At 60 bar, this block leads CO2 from a pierced cartridge to a drone's parachute piston, and guides the sprung striker that does the piercing. From the cartridge's axis at the block's front end, with right and left as seen from the rear, the cartridge screws in with a 3/8-24 UNF neck 7.5 mm long and a washer squeezed to 1 mm; the striker has a 5 mm stem, sealed by an O-ring 3.5 x 1 that sits 18.8 mm in before the stroke, and a collar, 2 mm thick, that starts 25 mm in and must stop after 5 mm, driven by a spring 16 mm across and 18.5 mm long at 295 N, which a release plate holds at the rear end. A deck lies 14 mm above the axis, with the M6 gas post 10.6 mm in and an M3 screw 9.3 mm to the right and 33.2 mm in; M3 screws enter the rear end at ±9 mm, 10.5 mm up, and 9.3 mm to the left, 8.1 mm down. The yearly number is 4,000.

The four sides can stay as bought: 25.4 mm square bar in 6061-T6. It is sawn, then milled at both ends to length, because the cartridge's shoulder stops on the front end and the release plate bears on the rear one. Collar, spring and stroke add up to that length: 25 + 2 + 18.5 = 45.5 mm.

The axis lies 14 mm below the top, which leaves depth for the M6 thread. Under the 16.5 mm spring room 3.1 mm of wall remains. From the cartridge's thread to the outside the wall is at least 6.6 mm. That is more than the thread's radius, so the thick-wall formula applies: 6 MPa × (11.4² + 4.8²) / (11.4² − 4.8²) gives about 8.6 MPa at the thread, where 6061-T6 yields at some 240 MPa.

The cartridge's seat is 8.5 mm deep with a flat floor, because the washer seals on it. The spring room also ends flat, 20 mm in, and there the striker's collar stops.

A reamed 5 mm bore joins the two rooms, guides the stem and seals on its O-ring. A sharp 5 mm mouth in the spring room would cut the ring, which is 5.5 mm across when free; so this edge has a smooth chamfer 0.5 mm deep at 30° to the axis, which opens the mouth to 5.6 mm. The full bore begins 19.5 mm in, 0.7 mm behind the middle of the ring before the stroke, so the ring always seals on the cylinder. The gas leaves the bore upward through a 2.6 mm hole below the M6 thread. The lower M3 thread at the rear stands in the corner, clear of the spring room by 2.5 mm.

The part in CadQuery (millimetres):

```python
"""Gas chamber."""

import math
import cadquery as cq

PITCHES = {2: 0.4, 2.5: 0.45, 3: 0.5, 4: 0.7, 5: 0.8, 6: 1}  # ISO 261 coarse


def tan(degrees):
    return math.tan(math.radians(degrees))


def bore(plane, at, d, depth, tap=None, tap_depth=0):
    """A drilled hole down the plane's y axis, with its drill's point; a thread stands at its major diameter."""
    r = d / 2
    wide = [(tap / 2, 0.5), (tap / 2, -tap_depth), (r, -tap_depth)] if tap else [(r, 0.5)]
    tip = r / tan(118 / 2)
    return (
        cq.Workplane(plane, origin=at)
        .polyline([(0, 0.5), *wide, (r, -depth), (0, -depth - tip)])
        .close()
        .revolve(360, (0, 0), (0, 1))
    )


def tapped(plane, at, m, depth):
    return bore(plane, at, round(m - PITCHES[m], 2), depth + 3 * PITCHES[m], tap=m, tap_depth=depth)


POD_Y = -95
CHUTE_Z = (98, 160)
CHAMBER, CHAMBER_Y, CHAMBER_AXIS = (25.4, 25.4, 45.5), -84.4, 146
CARTRIDGE_THREAD = (9.525, 1.058)  # 3/8-24 UNF
CARTRIDGE_NECK = 7.5
SEAT_FLOOR = CARTRIDGE_NECK + 1
CHAMBER_SCREW = (9.3, -117.6)
STEM_D = 5
SPRING_ROOM = 16.5
SPRING_START = 20
STEM_LEAD = 0.5  # depth of the smooth chamfer at the mouth of the stem's bore
SEAR_REACH = 12.3
SEAR_SLANT = -49
PLATE_SCREWS = [(-9, 10.5), (9, 10.5)]
SEAR_SCREW = (  # the lower M3 screw of the rear end
    SEAR_REACH * math.sin(math.radians(SEAR_SLANT)),
    -SEAR_REACH * math.cos(math.radians(SEAR_SLANT)),
)


def chamber_holes():
    """z runs from the front end to the rear, y is up, and x points right as seen from the rear."""
    top, length = CHUTE_Z[1] - CHAMBER_AXIS, CHAMBER[2]
    nozzle = (0, top, CHAMBER_Y - POD_Y)
    return [
        bore("XY", nozzle, 5, 8, tap=6, tap_depth=6.4),
        bore("XY", nozzle, 2.6, top - 1),
        bore("XZ", (0, 0, SPRING_START), STEM_D, SPRING_START - SEAT_FLOOR + 1),
        tapped("XY", (CHAMBER_SCREW[0], top, CHAMBER_Y - CHAMBER_SCREW[1]), 3, 7),
        *(tapped("XZ", (x, y, length), 3, 7) for x, y in (*PLATE_SCREWS, SEAR_SCREW)),
    ]


top = CHUTE_Z[1] - CHAMBER_AXIS
chamber = (
    cq.Workplane("XY")
    .box(*CHAMBER, centered=(True, False, False))
    .translate((0, top - CHAMBER[1], 0))
    .cut(cq.Workplane("XY", origin=(0, 0, SPRING_START)).circle(SPRING_ROOM / 2).extrude(CHAMBER[2]))
    # With a flat floor.
    .cut(cq.Workplane("XY").circle(8.5 / 2).extrude(SEAT_FLOOR))
    .cut(cq.Workplane("XY").circle(CARTRIDGE_THREAD[0] / 2).extrude(SEAT_FLOOR - 1.6))
)
for hole in chamber_holes():
    chamber = chamber.cut(hole)

# leads the striker's O-ring into the bore
lead_r = STEM_D / 2 + STEM_LEAD * tan(30)
lead = cq.Solid.makeCone(
    lead_r,
    lead_r - 2 * STEM_LEAD * tan(30),
    2 * STEM_LEAD,
    cq.Vector(0, 0, SPRING_START),
    cq.Vector(0, 0, -1),
)
chamber = chamber.cut(cq.Workplane(obj=lead))

result = chamber
```
